The post is the turning upright of a hand-slewed jib, and 150 are needed a year. It turns on a fixed vertical shaft between two brackets whose facing surfaces are 470 mm apart. Each end houses a 32008 taper roller bearing (40 × 68 × 19 mm), with the back of its outer ring 34 mm from the bracket, and outside it a 50 × 72 × 8 mm shaft seal. Both seals' lips point up, so that air and old grease leave at the top. Measured up from the lower bracket, two 10 mm boom plates are welded to one side at 65 and 130 mm, and a tie lug at 343 to 436 mm. The tie pulls 34 kN at 398 mm, the boom pushes back near the plates, and each bearing takes 25 kN radially. A stop block on the lower bracket leaves a radius of 45 mm free. The hall is dusty, and the bearings must be greased in place.

Thick S355 tube welds readily to the boom plates and lug, and needs turning only at its ends. At 82 mm outside diameter it clears the stop block by 4 mm. The 10 mm wall gives a section modulus of 36,400 mm³; 25 kN acting about 78 mm from the lower bearing makes 54 MPa.

The length is 462 mm, which leaves 4 mm to each bracket. From each end I bore 72 mm for the seal, 8.5 mm deep, then 67.98 mm for the bearing, to a shoulder at 30 mm. The wall is still 5 mm at the seal and 7 mm at the bearing. The 0.02 mm interference holds the outer ring, and 0.6 mm chamfers lead both parts in.

Welding pulls the tube out of round, so the bearing seats are finished afterwards. An M6 hole at mid-length takes a grease nipple and feeds the space between the bearings. Round the 40 mm shaft that space holds 0.7 litre, and grease pumped in reaches the bearings only once it is full. As drawn, the lower bearing can't be greased in place: the air below the nipple can't leave past the lower seal, so grease comes out at the top while the lower half is still partly empty. The hole must move down to 40 mm from the post's lower end, just above the lower bearing, so that the grease drives the air up and out. Both bearings must also be packed before they are fitted, and the space pumped full at assembly, until grease comes out past the upper seal.

The part in CadQuery (millimetres):

```python
"""Post. z = 0 is its lower end, 4 mm above the lower bracket; the boom lies toward +x."""

import cadquery as cq

PILLAR_H = 3300
LOWER_Z = 2795
LOWER_T = 20
TOP_T = 15
TOP_Z = PILLAR_H - TOP_T
LOWER_TOP = LOWER_Z + LOWER_T
POST_D, POST_GAP = 82, 4
POST_WALL = 10
TAPER_OD = 68
SEAL_OD = 72
SEAL_DEPTH, SEAT_DEPTH = 8.5, 30
BEARING_GRIP = 0.02
POST_Z = LOWER_TOP + POST_GAP
POST_L = TOP_Z - POST_GAP - POST_Z
M6 = 6


def is_rim(edge, d, *zs):
    """Whether the edge is a circle of that diameter at one of those heights."""
    return (
        edge.geomType() == "CIRCLE"
        and abs(2 * edge.radius() - d) < 0.005
        and any(abs(edge.Center().z - z) < 0.005 for z in zs)
    )


bore = POST_D - 2 * POST_WALL
post = cq.Workplane("XY").circle(POST_D / 2).circle(bore / 2).extrude(POST_L)
for d, depth in ((TAPER_OD - BEARING_GRIP, SEAT_DEPTH), (SEAL_OD, SEAL_DEPTH)):
    recess = cq.Workplane("XY").circle(d / 2).extrude(depth)
    post = post.cut(recess).cut(recess.translate((0, 0, POST_L - depth)))

post = (
    post.edges()
    .filter(
        lambda e: is_rim(e, SEAL_OD, 0, POST_L)
        or is_rim(e, TAPER_OD - BEARING_GRIP, SEAL_DEPTH, POST_L - SEAL_DEPTH)
    )
    .chamfer(0.6)
)

# A tapped hole through the wall
tapped = (
    cq.Workplane("XZ", origin=(0, -POST_D / 2, POST_L / 2))
    .circle(M6 / 2)
    .extrude(-(POST_WALL + 2))
)

result = post.cut(tapped)
```
